Front hood of a driverless mower, over battery and electronics. x runs rearward, z up from the ground, y from the middle; mm.

- Side panels below end at z 836. Their half width is 222 at x 0 and grows 7.6° rearward.
- Hoop behind: front face x 690, top z 1091, corners cut at about 42° from vertical. Hinge axis x 688, z 1098; straps at y ±95, two M6 each.
- Separate flat nose plate, raked 12°, foot at x -189, z 840.
- Control recess on the left, x 213 to 503, stays open from outside.
- Latch keepers at x 8, both sides: M4 rivet nuts at z 860 and 872.
- Antenna, 155 across, on a 5/8 inch bolt 825 from the hinge, measured down the roof; its lead enters 64 nearer, through a 14 hole.
- M6 screw on the right, x 360, z 944.
- Cables reach z 1,020 at x 520.
- Rain, branches; 100 a year.

A hood of this size at 100 a year is folded rather than pressed. I cut one blank from 2 mm DC01, which bends well, and fold it four times at 6 mm inside radius: side, chamfer, roof, chamfer, side. The folds stiffen it without ribs.

The roof falls 10° from the hinge toward the nose, so water runs off and the cables at z 1,020 keep nearly 40 mm of air. The chamfers lean in 0.9 mm per millimetre of rise to follow the hoop's cut corners. They start at a shoulder that climbs from z 918 at the nose to 987 at the hoop.

The sides end at z 840, 4 mm above the panels, and the rear edge stays 4 mm ahead of the hoop. The front edge is raked 12° for the nose plate. On the left a notch over the control recess stops 10 mm below the shoulder, so the fold there stays whole. That leaves only 7 mm of flat beside the fold, too little to bear on the die, so the notch's waste stays in the blank on small tabs and comes out after folding. Holes for hinges, keepers, antenna, lead and the M6 screw complete it.

The part in FreeCAD (millimetres):

```python
"""Bonnet."""

import math

import FreeCAD as App
import Part
from FreeCAD import Vector

LEFT, RIGHT = -1, 1
SIDES = (LEFT, RIGHT)
X, Y, Z = Vector(1, 0, 0), Vector(0, 1, 0), Vector(0, 0, 1)


def sin(angle):
    return math.sin(math.radians(angle))


def cos(angle):
    return math.cos(math.radians(angle))


def tan(angle):
    return math.tan(math.radians(angle))


def grid(xs, ys):
    return [(x, y) for x in xs for y in ys]


RIVET_NUT = {4: (6, 11, 6), 6: (9, 15, 8), 8: (11, 17, 9), 10: (13, 21, 12)}  # with flush head: hole, length, thread
CLEAR = {3: 3.4, 4: 4.5, 5: 5.5, 6: 6.6, 8: 9, 10: 11, 12: 13, 16: 17}
DECK_Z = 498
HOOP_X, HOOP_TUBE = 710, (40, 40, 3)
HOOP = [(296, DECK_Z), (296, 980), (213, 1071), (-213, 1071), (-296, 980)]
HOOP_TOP = HOOP[2][1] + HOOP_TUBE[0] / 2
SKIN, COVER_BEND = 2, 6
FRONT_WALL = (222, 7.6)  # half width at x = 0, and taper
SPLIT_Z = 838
BONNET_X, BONNET_SHOULDER, BONNET_SLOPE = (-172, 686), (918, 987), 10
CHAMFER_RUN = 0.9  # how far the chamfers lean in for each millimetre of rise
NOSE_RAKE = 12
RECESS_X = (213, 503)
BONNET_SCREW = (360, 944)
HINGE_PIN = 7
ANTENNA_GROMMET = (14, 8)
ANTENNA_LEAD = -64
BONNET_HINGE_Y = 95
STRAP_SCREWS = grid((-14, 14), (36,))
LATCH_X = 8
KEEPER_SCREWS = [(0, 22), (0, 34)]
ANTENNA_AT = (825, 283)


def rounded_face(corners):
    """A flat face through corners, each a point and its radius."""
    ends, edges = [], []
    for k, (p, radius) in enumerate(corners):
        if not radius:
            ends.append((p, None, p))
            continue
        a = (corners[k - 1][0] - p).normalize()
        b = (corners[(k + 1) % len(corners)][0] - p).normalize()
        half = a.getAngle(b) / 2
        run = radius / math.tan(half)
        middle = p + (a + b).normalize() * (radius / math.sin(half) - radius)
        ends.append((p + a * run, middle, p + b * run))
    for k, (start, middle, end) in enumerate(ends):
        if middle is not None:
            edges.append(Part.Arc(start, middle, end).toShape())
        following = ends[(k + 1) % len(ends)][0]
        if (following - end).Length > 1e-5:
            edges.append(Part.LineSegment(end, following).toShape())
    return Part.Face(Part.Wire(edges))


def folded(facets, thickness, radius, inward):
    """Bent sheet from the corners of its flat faces. Each facet shares an edge with the one before; the metal lies toward inward, inside the bends."""
    corners = [list(facet) for facet in facets]
    drawn = [[p for p, _ in facet] for facet in facets]
    normals, bends = [], []
    for facet in drawn:
        normals.append(sum((p.cross(q) for p, q in zip(facet, facet[1:] + facet[:1])), Vector()).normalize())
    into = [normals[0] * math.copysign(1, normals[0].dot(inward))]
    reach = radius + thickness
    for k in range(len(drawn) - 1):
        ways, sides = [], []
        for own, other in ((k, k + 1), (k + 1, k)):
            count = len(drawn[own])
            shared = [any((p - q).Length < 1e-4 for q in drawn[other]) for p in drawn[own]]
            i = next(i for i in range(count) if shared[i] and shared[(i + 1) % count])
            along = (drawn[own][(i + 1) % count] - drawn[own][i]).normalize()
            ways.append(normals[own].cross(along))
            sides.append((own, i, count))
        angle = 180 - math.degrees(ways[0].getAngle(ways[1]))
        axis = ways[1].cross(ways[0]).normalize()
        into.append(App.Rotation(axis, angle).multVec(into[k]))
        spans = []
        for (own, i, count), way in zip(sides, ways):
            span = []
            for end, beyond in ((i, i - 1), ((i + 1) % count, (i + 2) % count)):
                edge = drawn[own][beyond] - drawn[own][end]
                moved = corners[own][end][0] + edge * (reach * tan(angle / 2) / edge.dot(way))
                corners[own][end] = (moved, 0)
                span.append(moved)
            spans.append(sorted(span, key=axis.dot))
        first = spans[0][0]
        low, high = max(axis.dot(s[0]) for s in spans), min(axis.dot(s[1]) for s in spans)
        a, b = (first + axis * (v - axis.dot(first)) for v in (low, high))
        depth = into[k] * thickness
        section = Part.Face(Part.makePolygon([a, b, b + depth, a + depth, a]))
        bends.append(section.revolve(a + into[k] * reach, axis, angle))
    flats = [rounded_face(facet).extrude(way * thickness) for facet, way in zip(corners, into)]
    return flats[0].fuse(flats[1:] + bends, 1e-4).removeSplitter()


def pos(x, y, z=0):
    return App.Placement(Vector(x, y, z), App.Rotation())


def half_width(wall, x):
    return wall[0] + x * tan(wall[1])


def outward(wall, side):
    return Vector(-sin(wall[1]), side * cos(wall[1]), 0)


def skin(wall, side, x, z):
    """On the hood's side, +Z outward and +Y up."""
    out = outward(wall, side)
    return App.Placement(Vector(x, side * half_width(wall, x), z), App.Rotation(Z.cross(out), Z, out, "ZXY"))


def cover_top(x, way, slope):
    """On a cover's top at its hinge: +Y runs away from the hoop."""
    turn = App.Rotation(Z, -90 * way) * App.Rotation(X, slope)
    return App.Placement(Vector(x, 0, HOOP_TOP + HINGE_PIN), turn) * pos(0, 0, -HINGE_PIN)


def cover_edges(wall, xs, shoulders, top, side, rake=0):
    """Shoulder and roof edge of a cover at its two ends."""
    shoulder = [Vector(x, side * half_width(wall, x), z) for x, z in zip(xs, shoulders)]
    lean, normal = Vector(0, -side * CHAMFER_RUN, 1), top.Rotation.multVec(Z)
    front, rear = (p + lean * ((top.Base - p).dot(normal) / lean.dot(normal)) for p in shoulder)
    face = Vector(cos(rake), 0, -sin(rake))
    return shoulder, [front + (rear - front) * ((shoulder[0] - front).dot(face) / (rear - front).dot(face)), rear]


BONNET_TOP = cover_top(HOOP_X - 22, -1, -BONNET_SLOPE)
BONNET_EDGES = {s: cover_edges(FRONT_WALL, BONNET_X, BONNET_SHOULDER, BONNET_TOP, s, NOSE_RAKE) for s in SIDES}
BONNET_CHIN_X = BONNET_X[0] - (BONNET_SHOULDER[0] - SPLIT_Z - 2) * tan(NOSE_RAKE)


def spots(places, points):
    return [place * pos(*p) for place in places for p in points]


def drills(d, places, depth=8):
    return [Part.makeCylinder(d / 2, depth + 1, place.multVec(Vector(0, 0, -depth)), place.Rotation.multVec(Z)) for place in places]


def cover_facets(edges, skirts):
    """Side, chamfer, roof, chamfer and side of a cover."""
    (ls, lr), (rs, rr) = ([[(p, 0) for p in line] for line in edges[s]] for s in SIDES)
    return [[*ls, *skirts[0]], [*ls, *lr[::-1]], [*lr, *rr[::-1]], [*rs, *rr[::-1]], [*rs, *skirts[1]]]


def wall_points(wall, side, points):
    return [(Vector(x, side * half_width(wall, x), z), radius) for x, z, radius in points]


def shoulder(x):
    return BONNET_SHOULDER[0] + (x - BONNET_X[0]) * (BONNET_SHOULDER[1] - BONNET_SHOULDER[0]) / (BONNET_X[1] - BONNET_X[0])


skirts = [wall_points(FRONT_WALL, s, [(BONNET_X[1], SPLIT_Z + 2, 3), (BONNET_CHIN_X, SPLIT_Z + 2, 0)]) for s in SIDES]
bonnet = folded(cover_facets(BONNET_EDGES, skirts), SKIN, COVER_BEND, Y)

recess = rounded_face(wall_points(FRONT_WALL, LEFT, [
    (RECESS_X[0], SPLIT_Z - 10, 0),
    (RECESS_X[1], SPLIT_Z - 10, 0),
    *((x, shoulder(x) - 10, 6) for x in RECESS_X[::-1]),
]))
out = outward(FRONT_WALL, LEFT)
recess.translate(out * -(SKIN + 5))
# The recess plane lies on the inner face of the skin, without any shift along the wall.
cuts = [recess.extrude(out * 10)]

hinges = [BONNET_TOP * pos(s * BONNET_HINGE_Y, 0) for s in SIDES]
latches = [skin(FRONT_WALL, s, LATCH_X, SPLIT_Z) for s in SIDES]
cuts += drills(CLEAR[6], [skin(FRONT_WALL, RIGHT, *BONNET_SCREW), *spots(hinges, STRAP_SCREWS)])
cuts += drills(RIVET_NUT[4][0], spots(latches, KEEPER_SCREWS))
cuts += drills(CLEAR[16], [BONNET_TOP * pos(0, ANTENNA_AT[0])])
cuts += drills(ANTENNA_GROMMET[0], [BONNET_TOP * pos(0, ANTENNA_AT[0] + ANTENNA_LEAD)])

result = bonnet.cut(cuts).removeSplitter()
Part.show(result)
```
